We need a housing for the sockets and electronics on the back of a robot, two per robot, 800 a year. Both are alike and stand side by side, 216 between centres. Zero is the middle of the back, which lies on a flat steel bracket with tapped M6 at (±55, 60), (−55, −5) and (55, −70). Cables enter through the back at (−50, −58) by an M50 gland, whose nut is 55 across flats. The front is closed by a 200 by 220 lid on a foam gasket, with M6 screws at (±89, ±99). Inside, a 160 by 100 board centred at (0, 28) stands on six M3 pillars, at x = 0 and ±75, 45 above and below its middle. It also needs an M6 earth screw, and 105 of clear depth for plugs and stiff cables. IP65, and forklifts will bump it.

Bumps and IP65 ask for a stiff, seamless body. A sand casting in A356 brings floor, walls, screw posts and earth boss in one piece, and 800 a year pays for the pattern. A folded box would have seams to seal and thin edges to dent.

It's 200 by 220 at the rim and 130 deep, with 118 clear inside. Walls are 7 mm, and they lean 1.5° inside and out so that pattern and core draw cleanly. The core leaves a post in each corner for the lid's M6, tapped 14 deep.

The floor is 12 thick so that the M3 holes for the pillars, 7 deep, stay blind and can't leak. The earth screw gets a boss up to 22 for the same reason. It stands at (62, −42), clear of board and gland nut. The four bracket screws do pass through the floor, and need sealing washers. Back and rim are milled flat, and the rest is painted, except for the top of the earth boss and its thread. Those are masked and stay bare, as paint under the earth lug would insulate it from the box.

The part in CadQuery (millimetres):

```python
"""Electrical box."""

import math
import cadquery as cq


def corners(x, y):
    return [(x, y), (-x, y), (-x, -y), (x, -y)]


DRAFT = 1.5
PITCH = {3: 0.5, 4: 0.7, 5: 0.8, 6: 1, 8: 1.25, 10: 1.5, 12: 1.75, 16: 2, 20: 2.5, 24: 3}
CLEAR = {3: 3.4, 4: 4.5, 5: 5.5, 6: 6.6, 8: 9, 10: 11, 12: 13.5, 16: 17.5, 20: 22}
BOX_W = 200
BOX_H = 220
BOX_D = 130
BOX_WALL = 7
BOX_FLOOR = 12
BOX_ENTRY = (-50, -58)
BOX_ENTRY_D = 50
BOX_POST = 20
EARTH_AT, EARTH_BOSS = (62, -42), 22
LID_SCREWS, BOX_SCREWS = corners(BOX_W / 2 - 11, BOX_H / 2 - 11), [(-55, 60), (55, 60), (-55, -5), (55, -70)]
BOARD_UP = 28
BOARD_HOLES = [(x, y) for x in (-75, 0, 75) for y in (-45, 45)]


def drilled(d, top, deep, spots):
    """The tool for round holes that go down from top."""
    return cq.Workplane(origin=(0, 0, top)).pushPoints(spots).circle(d / 2).extrude(-deep)


def tapped(d, top, deep, spots):
    """The tool for threaded holes, with the core drilled three pitches deeper."""
    core = drilled(d - PITCH[d], top, deep + 3 * PITCH[d], spots)
    return drilled(d, top, deep, spots).union(core)


def rounded(long, wide, corner):
    return cq.Sketch().rect(long, wide).vertices().fillet(corner)


def lofted(lower, z0, upper, z1):
    """A straight-sided body between two sketches."""
    return (
        cq.Workplane()
        .placeSketch(
            lower.moved(cq.Location(cq.Vector(0, 0, z0))),
            upper.moved(cq.Location(cq.Vector(0, 0, z1))),
        )
        .loft(ruled=True)
    )


BOX_STOCK = 2.5


def box_opening(less):
    """The inside outline, which goes round the four screw posts."""
    post = rounded(2 * (BOX_POST + less), 2 * (BOX_POST + less), 7)
    return (
        cq.Sketch()
        .rect(BOX_W - 2 * (BOX_WALL + less), BOX_H - 2 * (BOX_WALL + less))
        .push(corners(BOX_W / 2, BOX_H / 2))
        .face(post, mode="s")
        .reset()
        .vertices(">X or <X or >Y or <Y")
        .fillet(4)
        .reset()
    )


# drafted casting, with stock on the back and the rim
wider = (BOX_D + 2 * BOX_STOCK) * math.tan(math.radians(DRAFT))
box = lofted(
    rounded(BOX_W - 7, BOX_H - 7, 8), -BOX_STOCK,
    rounded(BOX_W - 7 + 2 * wider, BOX_H - 7 + 2 * wider, 8 + wider), BOX_D + BOX_STOCK,
)

taper = (BOX_D - BOX_FLOOR) * math.tan(math.radians(DRAFT))
box = box.cut(lofted(box_opening(taper), BOX_FLOOR, box_opening(0), BOX_D + BOX_STOCK))

# earth boss, 18 across at its face
boss_high = EARTH_BOSS - BOX_FLOOR
box = box.union(
    cq.Workplane(origin=(*EARTH_AT, BOX_FLOOR))
    .circle(18 / 2 + boss_high * math.tan(math.radians(3)))
    .extrude(boss_high, taper=3)
)

# back and rim machined flat
box = box.intersect(cq.Workplane().box(BOX_W + 10, BOX_H + 10, BOX_D, centered=(True, True, False)))

result = (
    box
    # cable entry
    .cut(drilled(BOX_ENTRY_D + 0.5, BOX_FLOOR + 1, BOX_FLOOR + 1, [BOX_ENTRY]))
    # lid screws
    .cut(tapped(6, BOX_D, 14, LID_SCREWS))
    # box screws
    .cut(drilled(CLEAR[6], BOX_FLOOR, BOX_FLOOR, BOX_SCREWS))
    # earth screw
    .cut(tapped(6, EARTH_BOSS, 12, [EARTH_AT]))
    # standoffs
    .cut(tapped(3, BOX_FLOOR, 7, [(x, BOARD_UP + y) for x, y in BOARD_HOLES]))
)
```
